A gantry beam hangs from two rail runners. This piece joins the beam's rear face to one runner above and behind it. Origin where the beam's rear face meets the level of the runner's mounting face, on the runner's centre line, mm.
- Runner: mounting face 44 wide, looking down, with M5 threads 6 deep, 16 to each side, 13 and 49 behind the beam.
- Beam: top level with the runner's face, 76 high, with two 6.6 holes on the centre line, 9 and 23 below that level.
- Pressing on pipette tips pushes up with 600 N, 140 in front of the beam's rear face. At worst 541/560 of it, 580 N, reaches one runner.
- The pipetting head must stay level under this load.
- A motor starts 27.8 to the side of one foot's centre line.
- Indoors, 15 to 35 °C. Two per machine, 300 a year.

The load acts far in front of the joint: 580 N x 0.14 m = 81 N m tries to tilt the beam against this piece. It is therefore a solid block, 44 x 57 x 30, milled from aluminium 6061-T6 plate.

The tip load presses the joint together at its top edge and opens it at the bottom. The beam's two screws sit 9 and 23 below that edge, so the lower one takes about 81,000 / (23 + 9² / 23) = 3,100 N. Both get M6 threads 16 deep. The height of 30 leaves 7 of metal below the lower screw's centre.

The top covers the runner's full 44 width and reaches 8 past its rear screws. Four 5.5 holes run straight through the height, so the runner's screws go in from below. They pass to either side of the M6 threads.

The model, in OpenSCAD:

```openscad
// Bridge foot, drawn at its depth and height in the machine, with x from the
// runner's centre line: y runs to the rear, z up, and the brief's origin lies
// at [0, 78, 567].

$fn = 96;

RUNNER_W = 44;
RUNNER_PITCHES = [36, 32];  // along the rail, across it
BEAM_Y = [58, 78];
BEAM_Z = [491, 567];
Y_RAIL_Y = 109;
FOOT_T = 30;
RUNNER_CLEARANCE = 5.5;  // M5
BEAM_SCREW = [6, 25, 13.5];  // thread, length, grip
BEAM_SCREW_Z = [544, 558];
eps = 0.01;

function row(pitch, count = 2, middle = 0) =
    [for (k = [0 : count - 1]) middle + pitch * (k - (count - 1) / 2)];

// A block between these sizes.
module slab(xs, ys, zs) {
    translate([xs[0], ys[0], zs[0]])
        cube([xs[1] - xs[0], ys[1] - ys[0], zs[1] - zs[0]]);
}

module runner_screw_holes() {
    for (x = row(RUNNER_PITCHES[1]), y = row(RUNNER_PITCHES[0], 2, Y_RAIL_Y))
        translate([x, y, BEAM_Z[1] - FOOT_T - eps])
            cylinder(d = RUNNER_CLEARANCE, h = FOOT_T + 2 * eps);
}

// Blind threads in the face against the beam.
module beam_screw_holes() {
    d = BEAM_SCREW[0];
    depth = ceil(BEAM_SCREW[1] - BEAM_SCREW[2] + 0.6 * d);
    for (z = BEAM_SCREW_Z)
        translate([0, BEAM_Y[1] - eps, z])
            rotate([-90, 0, 0])
                cylinder(d = d, h = depth + eps);
}

difference() {
    slab(row(RUNNER_W), [BEAM_Y[1], Y_RAIL_Y + 26], [BEAM_Z[1] - FOOT_T, BEAM_Z[1]]);
    runner_screw_holes();
    beam_screw_holes();
}
```
